In a pool robot's drive, an acetal belt pulley on the motor shaft needs a bearing close under its belt. The bearing goes into a boss of the ABS side plate, which should not wear. All positions are along the shaft, from the robot's centre plane.

- Pulley hub: 14.0 mm at 150.6 mm, widening evenly to 14.3 at 165.4; it turns at 89 rpm.
- Boss: its end face is at 162.3 mm and its bore there is 18.64 mm, narrowing inward by 0.6 degrees a side.
- The belt's middle is at 161.6 mm and pulls with about 50 N.
- The pulley is hollow round its hub, 35 mm across, with the bottom of the hollow at 164.9 mm. It must not rub there.
- A brush link moves inboard of 149.5 mm.
- It runs in pool water with some sand, without grease.
- 24,000 a year.

The bush is moulded in PA6, a good partner for an acetal hub running wet. The load is light: 50 N on 14 × 13 mm is under 0.3 MPa.

It reaches from 150.3 to 164.3 mm, so the belt's middle lies over the bearing and does not tilt the hub. The bore follows the hub's taper with 0.14 mm of play all round. That leaves room for the nylon to swell in water and for fine grit to wash out.

Outside it is 18.7 mm at the boss's face, a light press fit, and narrows inward like the bore it enters, with a lead-in at the end. The wall is about 2 mm.

A flange 23.2 mm across and 2 mm thick stops it on the boss. It stands inside the pulley's hollow with 0.6 mm to spare.

The part in build123d (millimetres):

```python
"""Pulley bush."""

from build123d import *

HUB_D = 14
BUSH_END = 162.3
LINK_Y = 146.5
LINK_T = 3


def at(axis, u, v, w):
    """The point with u, v across an axis and w along it."""
    return {"X": (w, u, v), "Y": (u, w, v), "Z": (u, v, w)}[axis]


def turned(profile, axis="Z", u=0, v=0):
    """A profile of (radius, w) revolved about an axis through u, v."""
    face = Face(Wire.make_polygon([at(axis, u + 0.6 * r, v + 0.8 * r, w) for r, w in profile]))
    return revolve(face, Axis(at(axis, u, v, 0), at(axis, 0, 0, 1)), mode=Mode.PRIVATE).solid()


HUB_Y = LINK_Y + LINK_T + 0.3

r, y = HUB_D / 2, HUB_Y + 0.5
with BuildPart() as bush:
    add(turned([(r + 0.14, y), (r + 1.8, y), (r + 2.23, y + 0.8), (r + 2.35, BUSH_END), (r + 4.6, BUSH_END), (r + 4.6, BUSH_END + 2), (r + 0.8, BUSH_END + 2), (r + 0.28, BUSH_END + 1.4)], "Y"))

result = bush.part
```
